On a welding robot, a spring barrel swings through about 31° between two trunnion bearings; this part holds the outer bearing against the robot's column. Take the trunnion axis as datum, x forward, y up, z outward from the column's face. The bearing is 90 mm outside and 28 mm wide, and starts at z = 3 mm; a 70 mm push-in cap closes the hole outside it. The column offers two M20 threads at x = 0 and 148 mm and two 10 mm pins at x = −25 and 173 mm, all at y = −176 mm. Below them a cast ledge of the column runs under the whole part, at y = −213 mm. The same M20 bolts hold a 12 mm lifting plate against this part's outer side, reaching up to y = −41 mm. The barrel pulls with up to 15.3 kN, forward and 24° upward, and lifting by truck, at under half that pull, adds 6 kN. Yearly need: 800, for a shop with spatter.

The pull acts about 190 mm from the middle of the fixings, so they must hold 2.9 kN m as well as 15.3 kN. The worse bolt needs about 24 kN of grip; an M20 of class 10.9 gives 173 kN × 0.15 = 26 kN. That is at full tension: tightened by torque wrench, a bolt may keep only 173 / 1.6 = 108 kN, or 16 kN of grip, and the bolts alone then don't hold. The pins set the position and take the rest, about 6 kN each or 80 MPa in shear, which they bear.

I cast the part in ductile iron, as a plate that is wide at the bolts and narrows toward the bearing. It is 60 mm thick, with both faces milled: the inner one bears on the column, the outer one takes the lifting plate. The bearing sits in a bore 31 mm deep, 0.02 mm tight, against a shoulder. Behind it the hole narrows to 70 mm for the cap.

A pocket from the column side saves iron between bearing and bolts. It leaves a 16.5 mm web, and 15 mm of metal below the bearing's bore. Its walls have 2° of draft, because the sand would tear at straight ones. That narrows the pocket's floor by 1.6 mm a side.

The foot, at y = −209 mm, clears the column's ledge by 4 mm. Both are raw castings and can each be off by more than 0.5 mm, so with a gap of only that the part might not go onto its pins.

The model, in FreeCAD:

```python
"""Balancer bracket."""

import math

import FreeCAD as App
import Part
from FreeCAD import Vector

X = Vector(1, 0, 0)
Z = Vector(0, 0, 1)

CLEARANCE = {3: 3.4, 4: 4.5, 5: 5.5, 6: 6.6, 8: 9, 10: 11, 12: 13.5, 16: 17.5, 20: 22, 24: 25}
TIGHT = 0.02
LEAD_IN = 0.8
FINE_STOCK = 2.5  # on the milled faces
DOWEL, DOWEL_LENGTH = 10, 24
TRUNNION_X, TRUNNION_Z, BALANCER_Y = -348, 638, -235
BRACKET_IN, BRACKET_OUT, BRACKET_FOOT, BRACKET_FROM, BRACKET_TO = -405, -465, 425, -455, -140
POCKET_Z = 462
POCKET_PITCH = 148
POCKET_NEAR_X = -200
BRACKET_BOLT_SIZE = 20
BRACKET_BOLTS = (-POCKET_PITCH, 0)
BRACKET_PINS = (-POCKET_PITCH - 25, 25)  # they set the position and back up the bolts' grip
JOURNAL_FROM = 173
JOURNAL_WIDTH = 28
TRUNNION_BORE = 90


def outline(points, z, inset=0):
    """A closed wire at height z through convex corners (u, v, radius), drawn in by inset."""
    corners, ends = [Vector(u, v, z) for u, v, r in points], []
    for k, here in enumerate(corners):
        r = points[k][2]
        back = (corners[k - 1] - here).normalize()
        on = (corners[(k + 1) % len(corners)] - here).normalize()
        inward = (back + on).normalize()
        half = back.getAngle(on) / 2
        reach = r / math.tan(half)
        centre = here + inward * (r / math.sin(half))
        scale = (r - inset) / r
        ends.append((centre + (here + back * reach - centre) * scale,
                     centre - inward * (r - inset),
                     centre + (here + on * reach - centre) * scale))
    edges = []
    for before, corner in zip(ends[-1:] + ends, ends):
        edges.append(Part.LineSegment(before[-1], corner[0]).toShape())
        edges.append(Part.Arc(*corner).toShape())
    return Part.Wire(edges)


def tapered(points, z, height, taper):
    """A prism that stands on height z and narrows upward by taper degrees."""
    inset = height * math.tan(math.radians(taper))
    return Part.makeLoft([outline(points, z), outline(points, z + height, inset)], True, True)


BRACKET_T = BRACKET_IN - BRACKET_OUT
BEARING_DEPTH = BRACKET_IN - (BALANCER_Y - JOURNAL_FROM - JOURNAL_WIDTH)
DUST_CAP_BORE = 70
BRACKET_BOLT_AT = Vector(POCKET_NEAR_X - TRUNNION_X, POCKET_Z - TRUNNION_Z, 0)


def bracket_casting():
    """Origin on the trunnion axis, z outward from the face that bears on the column."""
    foot = BRACKET_FOOT - TRUNNION_Z + 4  # clears the column's ledge, raw casting over raw casting
    side = [(BRACKET_FROM - TRUNNION_X, foot, 6), (BRACKET_TO - TRUNNION_X, foot, 6),
            (BRACKET_TO - TRUNNION_X - 12, foot + 55, 30), (14, 86, 30), (-52, 86, 20)]
    body = tapered(side, -FINE_STOCK, BRACKET_T + 2 * FINE_STOCK, 1.5)
    bore = Part.makeCylinder(DUST_CAP_BORE / 2, BRACKET_T + 2 * FINE_STOCK, Vector(0, 0, -FINE_STOCK))
    pocket = [(-66, -136, 12), (120, -136, 12), (70, -60, 12), (-54, -60, 12)]
    # the taper is the draft of its walls
    return body.cut(bore).cut(tapered(pocket, -FINE_STOCK, BRACKET_T - 14, 2))


bracket = bracket_casting()

# inner face and outer face
bracket = bracket.cut(Part.makeCylinder(220, FINE_STOCK, Vector(30, -100, -FINE_STOCK)))
bracket = bracket.cut(Part.makeCylinder(220, FINE_STOCK, Vector(30, -100, BRACKET_T)))

# bearing
r = (TRUNNION_BORE - TIGHT) / 2
bracket = bracket.cut(Part.makeCylinder(r, BEARING_DEPTH))
bracket = bracket.cut(Part.makeCone(r + LEAD_IN, r, LEAD_IN))

# bracket bolts
for x in BRACKET_BOLTS:
    at = BRACKET_BOLT_AT + X * x - Z
    bracket = bracket.cut(Part.makeCylinder(CLEARANCE[BRACKET_BOLT_SIZE] / 2, BRACKET_T + 2, at))

# dowels
depth = DOWEL_LENGTH / 2 + 2
for x in BRACKET_PINS:
    at = BRACKET_BOLT_AT + X * x
    hole = Part.makeCylinder(DOWEL / 2, depth, at)
    point = Part.makeCone(DOWEL / 2, 0, 0.6 * DOWEL / 2, at + Z * depth)
    bracket = bracket.cut(hole.fuse(point))

result = bracket
Part.show(result)
```
